- Stops stacks of tomato boxes from rolling off the end of a trolley's roller deck.
- Datum: the top of the two deck rails, which are steel tubes 30 mm wide with centres 438 mm apart.
- The rollers' tops, and so the boxes' undersides, lie 5 mm above the datum. The boxes are cardboard, 396 mm wide and 150 mm high.
- One at each end of the deck.
- In an emergency stop 320 kg of laden boxes can roll against it. Allow 1,000 N across the box's width.
- Wet crop and washing. 40 a year.

Cardboard tears on an edge, so the stop should meet the box with a flat face across its whole width. A 30 × 30 × 2 box tube laid over both rails does that, and it reaches 25 mm up the lowest box.

It is 468 mm long, flush with the rails' outer sides, and is welded down on both. With 1,000 N spread over the box's width, the moment is 1,000 × (438 / 4 − 396 / 8) = 60 N m, and the stress about 33 MPa. A smaller tube would carry it too, but would reach less far up the box.

S235 tube is sawn square, with no holes. The ends stay open for standard push-in plugs, and the powder coat goes on after welding.

The model, in CadQuery:

```python
"""Box stop, drawn along z with its middle at the origin. In place it lies across the rails, its middle 15 mm above their tops."""

import cadquery as cq

DECK_TUBE = (30, 30, 2)
COMB_X = 196
COMB_T = 8
DECK_X = COMB_X + COMB_T + DECK_TUBE[0] / 2


def tube(size, length):
    """Box tube along z, centred."""
    w, h, wall = size
    bore = cq.Workplane("XY").box(w - 2 * wall, h - 2 * wall, length).edges("|Z").fillet(wall)
    return cq.Workplane("XY").box(w, h, length).edges("|Z").fillet(2 * wall).cut(bore)


result = tube(DECK_TUBE, 2 * DECK_X + DECK_TUBE[0])
```
